A thumb-sized housing carries the image sensor of a toy aircraft's camera and is tilted by finger from level to 45 degrees down, 30,000 a year. From the tilt axis, y forward: two fixed cheeks have inner faces at x = ±9.3 and 3.2 mm eyes through to x = ±12.6, with an O-ring, 3 mm inside and 1 mm thick, at the inner end of each, in a seat 4.6 mm across and 1.1 mm deep. Cheeks and eyes are split at z = 0 between the case's lid and base, which close over the head's pivots. The sensor goes in from behind, a holder 7 x 7 x 3 mm from y = -0.5 with a 6 mm lens barrel to y = 7.1, its axis at z = -0.8 and its view 70 degrees wide; a separate 1.2 mm plate closes the back at y = -1.6, and the fixed case begins at y = -7.

The head is a small open box, moulded in ABS and drawn along the lens. It is 18 mm wide, which leaves 0.3 mm to each cheek. At 11.6 mm high, its rear corners with the plate on swing at sqrt(2.8² + 5.8²) = 6.4 mm, so they pass the case at 7 mm.

The pins are part of the moulding, 3 mm thick and 3.4 mm long. They carry the O-rings and turn in the eyes, so no separate axle is needed. The mould parts through their centres, which frees them without a slide.

In front, a round boss of 8.5 mm takes the barrel in a 6.2 mm bore and centres it. The opening is 3.4 mm through a 1.2 mm wall; a 70 degree view clears its edge from a lens pupil up to 1.7 mm across at the barrel's front end. Each millimetre that the pupil lies further back takes 1.4 mm off that, so the lens must be chosen with its pupil well forward. The room behind is drafted by 1 degree and open to the rear for the sensor.

The part in FreeCAD (millimetres):

```python
"""Camera head."""

import math

import FreeCAD as App
import Part
from FreeCAD import Vector

WALL = 1.2  # at the front; the sides are about 0.1 thinner
DRAFT = 1
PIN_D = 3
PIN_L = 3.4
HEAD_W, HEAD_H, HEAD_R, HEAD_FRONT, HEAD_BACK = 18, 11.6, 0.8, 6.5, -1.6
LENS_Z, LENS_BOSS_D, LENS_BOSS_L, LENS_HOLE_D = -0.8, 8.5, 1.8, 3.4
BARREL_D = 6

FORWARD = Vector(0, 1, 0)


def inset(length, angle):
    """How far a drafted side moves in over a length."""
    return length * math.tan(math.radians(angle))


def rectangle(w, h, y):
    """A rectangular wire across the camera's axis at y."""
    x, z = w / 2, h / 2
    return Part.makePolygon([
        Vector(-x, y, -z), Vector(x, y, -z), Vector(x, y, z), Vector(-x, y, z), Vector(-x, y, -z),
    ])


def rounded_rectangle(w, h, r, y):
    """A rectangular wire with round corners across the camera's axis at y."""
    x, z = w / 2, h / 2
    m = r * (1 - math.sqrt(0.5))  # from a side to the middle of a corner's arc

    def line(a, b):
        return Part.LineSegment(Vector(a[0], y, a[1]), Vector(b[0], y, b[1])).toShape()

    def arc(a, b, c):
        return Part.Arc(Vector(a[0], y, a[1]), Vector(b[0], y, b[1]), Vector(c[0], y, c[1])).toShape()

    return Part.Wire([
        line((-x + r, -z), (x - r, -z)),
        arc((x - r, -z), (x - m, -z + m), (x, -z + r)),
        line((x, -z + r), (x, z - r)),
        arc((x, z - r), (x - m, z - m), (x - r, z)),
        line((x - r, z), (-x + r, z)),
        arc((-x + r, z), (-x + m, z - m), (-x, z - r)),
        line((-x, z - r), (-x, -z + r)),
        arc((-x, -z + r), (-x + m, -z + m), (-x + r, -z)),
    ])


def head_room():
    w, h = HEAD_W - 2 * WALL + 0.2, HEAD_H - 2 * WALL + 0.2
    front = HEAD_FRONT - WALL
    d = inset(front - HEAD_BACK, DRAFT)
    room = Part.makeLoft([rectangle(w, h, HEAD_BACK), rectangle(w - 2 * d, h - 2 * d, front)], True, True)
    barrel = Part.makeCylinder(BARREL_D / 2 + 0.1, LENS_BOSS_L, Vector(0, front, LENS_Z), FORWARD)
    return room.fuse(barrel).removeSplitter()


profile = rounded_rectangle(HEAD_W, HEAD_H, HEAD_R, 0)
d = inset(HEAD_FRONT, DRAFT)
front_profile = rounded_rectangle(HEAD_W - 2 * d, HEAD_H - 2 * d, HEAD_R - d, HEAD_FRONT)
front = Part.makeLoft([profile, front_profile], True, True)
back = Part.Face(profile).extrude(Vector(0, HEAD_BACK, 0))

lens_boss = Part.makeCone(
    LENS_BOSS_D / 2,
    LENS_BOSS_D / 2 - inset(LENS_BOSS_L, 5),
    LENS_BOSS_L,
    Vector(0, HEAD_FRONT, LENS_Z),
    FORWARD,
)
pin_length = HEAD_W + 2 * PIN_L
pins = Part.makeCylinder(PIN_D / 2, pin_length, Vector(-pin_length / 2, 0, 0), Vector(1, 0, 0))
lens_hole = Part.makeCylinder(LENS_HOLE_D / 2, HEAD_FRONT + LENS_BOSS_L, Vector(0, 0, LENS_Z), FORWARD)

head = front.fuse(back).fuse(lens_boss).fuse(pins).removeSplitter()
head = head.cut(head_room()).cut(lens_hole).removeSplitter()

result = head
Part.show(result)
```
